Shelves in a −86 °C freezer chamber hang on loose clips, and the clips hang on upright rails. Design the rail. Two stand on each side wall, centred 96 and 654 mm behind the cabinet's front. The walls are 0.8 mm stainless sheet, 460 mm apart and 1,150 mm high, with foam behind them that must not be pierced.

A clip is 1.5 mm thick. Its hook is 14 mm high, reaches 8 mm behind the rail's face and can grip up to 1.8 mm of metal. The clip hangs by a neck, and its heel presses on the face 26 mm below the point where the neck rests. Clips must fit at the chamber's mid-height and 288 mm above and below, with other levels for users to choose.

Shelves 434 mm wide pass between the rails. Each clip brings 123 N down, 13 mm or less from the face, and pulls the face outward with about 84 N. The chamber is washed and wiped with ethanol. Yearly need: 8,000.

The hook needs space behind the rail's face, and the wall can't be cut to give it. So the rail is a channel that stands on its two flanges, welded to the wall. It is 1.5 mm stainless 304, cut by laser and folded; the same family of steel as the wall welds to it and bears washing.

It stands 12 mm high. That leaves 10.5 mm behind the face for the 8 mm hook, and 436 mm between opposite rails for the 434 mm shelf. The slots are 16 × 1.9 mm, so a hook 14 mm high and 1.5 mm thick goes in with a little play. A clip's neck presses on the slot's lower edge with 123 / (1.5 × 1.5) = 55 MPa.

Nineteen slots at 48 mm pitch cover the three levels, since 288 is six steps. Between slots 32 mm of metal remains. The heel, 26 mm below its slot's edge, therefore lands on solid face at every slot but the lowest, where its tip reaches 6 mm past the rail's end; it is thin enough to drop into a slot.

The part in FreeCAD (millimetres):

```python
"""Pilaster, lying on its face: x runs along the upright rail from its mid-height, z from the face to the wall."""

import FreeCAD as App
import Part
from FreeCAD import Vector

PILASTER = (28, 12, 1.5)
SLOT_PITCH = 48


def block(x0, x1, y0, y1, z0, z1):
    return Part.makeBox(x1 - x0, y1 - y0, z1 - z0, Vector(x0, y0, z0))


def trough(w, d, z0, z1, r):
    """A block along x with its two long lower edges rounded."""
    body = block(-w / 2, w / 2, -d / 2, d / 2, z0, z1)
    edges = [e for e in body.Edges if e.BoundBox.XLength > w / 2 and e.CenterOfMass.z < (z0 + z1) / 2]
    return body.makeFillet(r, edges)


wide, deep, t = PILASTER

# The bends have an inside radius of t
rail = trough(920, wide, 0, deep, 2 * t)
rail = rail.cut(trough(920 + 2 * t, wide - 2 * t, t, deep + t, t))

slots = []
for i in range(19):
    x = (i - 9) * SLOT_PITCH
    slots.append(block(x - 8, x + 8, -0.95, 0.95, -t, 2 * t))
rail = rail.cut(slots)

result = rail
Part.show(result)
```
